Datum: the wheel's underside, z = 0, on its axis; mm.

- Last gear and output shaft of a model servo: 0.49 N m at stall, and 49 N sideways at z = 16.5.
- Driven 2.7:1 by a 10-tooth pinion, module 0.6, 7.74 across, at 11.25 centres, from z = 1.65 up.
- On the pinion's axis a wheel of 14.9 turns at z = 6.2 to 9.5.
- Lower bearing: outer ring 10, z = 0 to 3. Upper bearing: bore 6, z = 9.8 to 12.8, then an O-ring, bore 5.8.
- A sensor coupling, 7.2 x 4.9 x 1.4 with its ends rounded to an 8.2 circle, sits at z = 3.4 and must slide 0.2 each way along its length. Crush ribs on its long sides, 5.11 across, take up the play. The sensor's 3 mm shaft reaches through it to z = 5.
- Case stops stand 104° each side of neutral, from radius 5.4 outward and z = 6.3 up; travel 90° each way. Neutral points straight away from the pinion; the coupling's length then lies square to that line.
- Horn: 25-tooth spline, 5.9 across, z = 14.5 to 18.5, 2.6 tapping screw.
- Case room 17.6 wide. Damp air, -20 to 60 °C.
- 50,000 a year.

At stall the teeth carry 0.49 / 0.0081 = 60 N. I estimate 57 MPa in their roots, too close to what acetal stands, so the gear is moulded in PA6-GF30. The wheel has 27 teeth and is 17.2 mm across, nearly the whole room.

The lower bearing presses into the underside on six crush ribs, leaving about 2.3 mm to the tooth roots. The coupling's flatted pocket lies above it.

The neighbouring wheel comes within 3.8 mm of the axis, which limits the hub to 6.9 mm. The upper journal is 5.98 mm, so the inner ring slips on.

A lug 28° wide and 2 mm high meets the case stops after 90° each way, with 490 / 6.3 = 78 N over 2.8 mm². The hub is cored from below and the screw hole from above, with solid plastic between them. The spline's root sees about 17 MPa in torsion. Three gates feed the underside of the rim, in dimples that keep their scars below the face.

CAD program (build123d, mm):

```python
"""Output gear, built up from the wheel's underside at z = 0. CEILING and the constants ending in _Z or _TOP count from the case's base, 24.2 lower."""

from math import acos, cos, degrees, pi, radians, sin, tan
from build123d import *

DRAFT = 0.5
LEAD_IN = 0.3
ROOT_R = 0.35  # inside corners of the mouldings
CEILING = 34
PRESSURE_ANGLE = 20
IDLER_CENTRES, OUTPUT_CENTRES = 9.15, 11.25  # each within 0.03
STAGES = [  # module, teeth of pinion and wheel, centres, the pinion's profile shift and the wheel's addendum in modules, backlash
    (0.3, 9, 53, IDLER_CENTRES, 0.35, 0.1, 0.07),  # at stall: 1.6 N on a tooth, 13 MPa in the pinion's root and 20 in the wheel's
    (0.35, 9, 44, IDLER_CENTRES, 0.3, 0.2, 0.07),  # 8 N, 24 and 38 MPa
    (0.5, 8, 28, IDLER_CENTRES, 0.3, 0.9, 0.05),  # 28 N, 34 and 37 MPa
    (0.6, 10, 27, OUTPUT_CENTRES, 0.45, 0.8, 0.07),  # 60 N, 40 MPa, and 57 in the glass-filled output wheel
]
TIP_ROOM = 0.12
END_PLAY = 0.25
GATES, DIMPLE_D, DIMPLE = 3, 1.3, 0.3  # each gear is fed by a ring of pin gates, whose scars lie in dimples
OUTPUT_GATE_R = 6.25
OUTPUT_Z, OUTPUT_FACE = 24.2, 5.9
HUB_D, HUB_CORE_D, HUB_CORE_TOP, UPPER_BEARING_Z = 6.9, 3.6, 33, CEILING
SPLINE_TEETH, SPLINE_D, SPLINE_ROOT_D, SPLINE_LENGTH, SPLINE_TOP = 25, 5.9, 5.4, 4, 42.7  # 25T servo spline
HORN_HOLE_D, HORN_HOLE_DEPTH, HORN_HOLE_MOUTH = 2.25, 7.5, 2.7  # for the horn's 2.6 mm tapping screw
LUG_HALF_ANGLE = 14
LUG_INNER = 5
LUG_OUTER = 7.15
LUG_HEIGHT = 2
BEARING_BORE, BEARING_D, BEARING_WIDTH = 6, 10, 3  # MR106ZZ
CRUSH, CRUSH_R, CRUSH_RIBS = 0.06, 0.3, 6  # each outer ring is pressed to its shoulder by a tool on that ring
SEAT_FIT, JOURNAL_PLAY = 0.01, 0.02  # interference between the ribs; both inner rings slip on, so no fitting force crosses the balls
OUTER_RING_BORE = 8.8
PLATE_D, PLATE_FLATS, PLATE_THICK, PLATE_Z = 8.2, 4.9, 1.4, 27.6
PLATE_FLOAT = 0.2
PLATE_PLAY = 0.12
ON_BASE = (Align.CENTER, Align.CENTER, Align.MIN)
HANGING = (Align.CENTER, Align.CENTER, Align.MAX)


def level(z):
    return Plane.XY.offset(z)


def polar(radius, angle):
    return radius * cos(radians(angle)), radius * sin(radians(angle))


def spread(height):
    """How far a drafted wall leans over that height."""
    return height * tan(radians(DRAFT))


POCKET_TOP = PLATE_Z + PLATE_THICK


def involute(angle):
    return tan(angle) - angle


def gear_outline(module, teeth, thickness, tip_r, root_r, tooth_at):
    """Involute teeth with round roots; one tooth points along the angle tooth_at."""
    pitch_r = module * teeth / 2
    base_r = pitch_r * cos(radians(PRESSURE_ANGLE))
    foot_r = max(base_r, root_r + 0.4 * module)
    half = lambda r: degrees(thickness / 2 / pitch_r + involute(radians(PRESSURE_ANGLE)) - involute(acos(min(base_r / r, 1))))
    radii = [foot_r + (tip_r - foot_r) * share for share in (0, 0.15, 0.4, 0.7, 1)]
    step = 360 / teeth
    with BuildSketch() as outline:
        with BuildLine():
            for middle in (tooth_at + k * step for k in range(teeth)):
                rising = [polar(r, middle - half(r)) for r in radii]
                falling = [polar(r, middle + half(r)) for r in reversed(radii)]
                Spline(rising)
                Line(rising[-1], falling[0])
                Spline(falling)
                ThreePointArc(falling[-1], polar(root_r, middle + step / 2), polar(foot_r, middle + step - half(foot_r)))
        make_face()
    return outline.sketch


def tip_radius(stage, wheel=True):
    module, pinion_teeth, wheel_teeth, _, shift, addendum, _ = STAGES[stage]
    return module * (wheel_teeth / 2 + addendum if wheel else pinion_teeth / 2 + 1 + shift)


def pinion_thickness(stage):
    module, _, _, _, shift, _, _ = STAGES[stage]
    return module * (pi / 2 + 2 * shift * tan(radians(PRESSURE_ANGLE)))


def wheel_outline(stage, toward):
    """The stage's wheel, with a gap toward its pinion. Its teeth fill what the pinion leaves at the working pressure angle, less the backlash."""
    module, pinion_teeth, teeth, centres, _, _, backlash = STAGES[stage]
    pitch_ds, angle = module * (pinion_teeth + teeth), radians(PRESSURE_ANGLE)
    working = acos(pitch_ds / 2 * cos(angle) / centres)
    thickness = pi * module - pinion_thickness(stage) + pitch_ds * (involute(working) - involute(angle)) - backlash
    return gear_outline(module, teeth, thickness, tip_radius(stage), centres - tip_radius(stage, wheel=False) - TIP_ROOM, toward + 180 / teeth)


def circle_at(part, z, d):
    """The circular edge at that height whose diameter is nearest d."""
    circles = part.edges().filter_by(GeomType.CIRCLE).filter_by_position(Axis.Z, z - 0.01, z + 0.01)
    return min(circles, key=lambda edge: abs(2 * edge.radius - d))


def edge_ring(radius, z, size):
    """What a chamfer takes off an outer edge at that radius and height; a negative size chamfers a lower end."""
    with BuildPart() as ring:
        with BuildSketch(Plane.XZ):
            Polygon((radius - abs(size), z), (radius + abs(size), z), (radius + abs(size), z - 2 * size), align=None)
        revolve(axis=Axis.Z)
    return ring.part


def sector(inner, outer, start, end):
    with BuildSketch() as ring:
        with BuildLine():
            inside, outside = CenterArc((0, 0), inner, start, end - start), CenterArc((0, 0), outer, start, end - start)
            Line(inside @ 0, outside @ 0)
            Line(inside @ 1, outside @ 1)
        make_face()
    return ring.sketch


def ribbed_bore():
    """The seat of a bearing's outer ring."""
    with BuildSketch() as seat:
        Circle((BEARING_D - SEAT_FIT) / 2)
        with PolarLocations((BEARING_D - CRUSH) / 2 + CRUSH_R, CRUSH_RIBS):
            Circle(CRUSH_R, mode=Mode.SUBTRACT)
    return seat.sketch


def gate_dimples(radius, z=0.0):
    with Locations((0, 0, z)):
        with PolarLocations(radius, GATES):
            Cylinder(DIMPLE_D / 2, 2 * DIMPLE, mode=Mode.SUBTRACT)


def flatted(d, flats):
    """A circle with two flats that run along x."""
    with BuildSketch() as outline:
        Circle(d / 2)
        Rectangle(d, flats, mode=Mode.INTERSECT)
    return outline.sketch


shoulder, top = UPPER_BEARING_Z - END_PLAY - OUTPUT_Z, SPLINE_TOP - OUTPUT_Z
foot, journal_r = top - SPLINE_LENGTH, (BEARING_BORE - JOURNAL_PLAY) / 2
journal_top, step = shoulder + BEARING_WIDTH, 360 / SPLINE_TEETH
with BuildPart() as gear:
    for z, less in ((foot, 0), (top, 1.5 * spread(SPLINE_LENGTH))):  # spline, with draft
        with BuildSketch(level(z)):
            Polygon(*[polar(d / 2 - less, 90 + (k + share) * step) for k in range(SPLINE_TEETH)
                      for share, d in ((-0.1, SPLINE_D), (0.1, SPLINE_D), (0.42, SPLINE_ROOT_D), (0.58, SPLINE_ROOT_D))], align=None)
    loft(ruled=True)
    add(edge_ring(SPLINE_D / 2, top, 0.35), mode=Mode.SUBTRACT)
    with BuildSketch(Plane.XZ):  # hub, journal of the upper bearing, seal face
        Polygon((0, OUTPUT_FACE), (HUB_D / 2 + 0.05, OUTPUT_FACE), (HUB_D / 2, shoulder), (journal_r, shoulder), (journal_r, journal_top),
                (SPLINE_D / 2 + 0.02, journal_top + LEAD_IN), (SPLINE_D / 2 + 0.005, foot), (0, foot), align=None)
    revolve(axis=Axis.Z)
    extrude(wheel_outline(3, -90), amount=OUTPUT_FACE)
    fillet(circle_at(gear, OUTPUT_FACE, HUB_D), ROOT_R)
    extrude(level(OUTPUT_FACE) * sector(LUG_INNER, LUG_OUTER, 90 - LUG_HALF_ANGLE, 90 + LUG_HALF_ANGLE), amount=LUG_HEIGHT)  # stop lug
    extrude(ribbed_bore(), amount=BEARING_WIDTH, mode=Mode.SUBTRACT)  # seat of the lower bearing, relieved over its inner ring
    Cone(BEARING_D / 2 + LEAD_IN, BEARING_D / 2 - LEAD_IN, 2 * LEAD_IN, align=ON_BASE, mode=Mode.SUBTRACT)
    Cylinder(OUTER_RING_BORE / 2, BEARING_WIDTH + 0.25, align=ON_BASE, mode=Mode.SUBTRACT)
    extrude(flatted(PLATE_D + 2 * PLATE_FLOAT, PLATE_FLATS + PLATE_PLAY), amount=POCKET_TOP - OUTPUT_Z, mode=Mode.SUBTRACT)  # the drive plate's pocket
    Cone(HUB_CORE_D / 2 + 0.1, HUB_CORE_D / 2 - 0.05, HUB_CORE_TOP - OUTPUT_Z, align=ON_BASE, mode=Mode.SUBTRACT)  # cored hub
    with Locations((0, 0, top)):
        Cone(HORN_HOLE_D / 2 - spread(HORN_HOLE_DEPTH), HORN_HOLE_D / 2, HORN_HOLE_DEPTH, align=HANGING, mode=Mode.SUBTRACT)
        Cone(HORN_HOLE_D / 2 - 0.1, HORN_HOLE_MOUTH / 2, 2 * LEAD_IN, align=HANGING, mode=Mode.SUBTRACT)
    gate_dimples(OUTPUT_GATE_R)

result = gear.part
```
